- Fixed end for the return spring at the root of a robotic finger or thumb.
- Sits in a reamed 2 mm hole: either through a 2.66 mm aluminium plate with another part flush behind it, or reamed 2.4 mm deep in an aluminium block, where a 1.8 mm pilot hole runs 0.6 mm deeper.
- The spring ends in a small closed loop of wire up to 0.45 mm thick. It pulls sideways with up to 8 N, 3 mm above the surface.
- The loop is closed round the part at assembly. It must not slip off as the finger bends and the pull changes direction.
- Dry rooms, handled by visitors.
- Five to a hand, 100 a year.

A round peg with a groove does this job, and a lathe makes it complete in one chucking. Free-cutting brass C360 suits so small a part, and nickel keeps it bright under visitors' fingers.

- The shank is 2.02 mm, a light press in the 2 mm hole. At 2.4 mm long it fills the reamed part of the blind hole, where the pilot keeps its tip from bottoming, and ends short of the plate's far face, so it can't push the part behind away.
- Above the surface the body is 2.5 mm across. The step sets its height.
- A neck of 1.4 mm, 0.8 mm wide, is centred 3 mm up, where the spring pulls. A 1 mm head above it keeps the closed loop on.
- Bending at the shank: 8 N x 3 mm = 24 N mm on 2.02 mm, about 30 MPa, which is little for brass.

The model, in FreeCAD:

```python
"""Spring anchor."""

import FreeCAD as App
import Part
from FreeCAD import Vector

LEAD_IN = 0.3
LUG_PRESS = 0.02
STUD_NECK_H = 0.8
POST_NECK = 1.4
POST_END = 1
ANCHOR_D, ANCHOR_SHANK, ANCHOR_IN, ANCHOR_OUT = 2.5, 2, 2.4, 3

shank, head, top = (ANCHOR_SHANK + LUG_PRESS) / 2, ANCHOR_D / 2, ANCHOR_OUT + STUD_NECK_H / 2 + POST_END
neck_z0, neck_z1 = ANCHOR_OUT - STUD_NECK_H / 2, ANCHOR_OUT + STUD_NECK_H / 2

anchor = Part.makeCone(shank - LEAD_IN, shank, LEAD_IN, Vector(0, 0, -ANCHOR_IN)).multiFuse([
    Part.makeCylinder(shank, ANCHOR_IN - LEAD_IN, Vector(0, 0, LEAD_IN - ANCHOR_IN)),
    Part.makeCylinder(head, neck_z0),
    Part.makeCylinder(POST_NECK / 2, STUD_NECK_H, Vector(0, 0, neck_z0)),
    Part.makeCylinder(head, top - LEAD_IN - neck_z1, Vector(0, 0, neck_z1)),
    Part.makeCone(head, head - LEAD_IN, LEAD_IN, Vector(0, 0, top - LEAD_IN)),
])

result = anchor.removeSplitter()
Part.show(result)
```
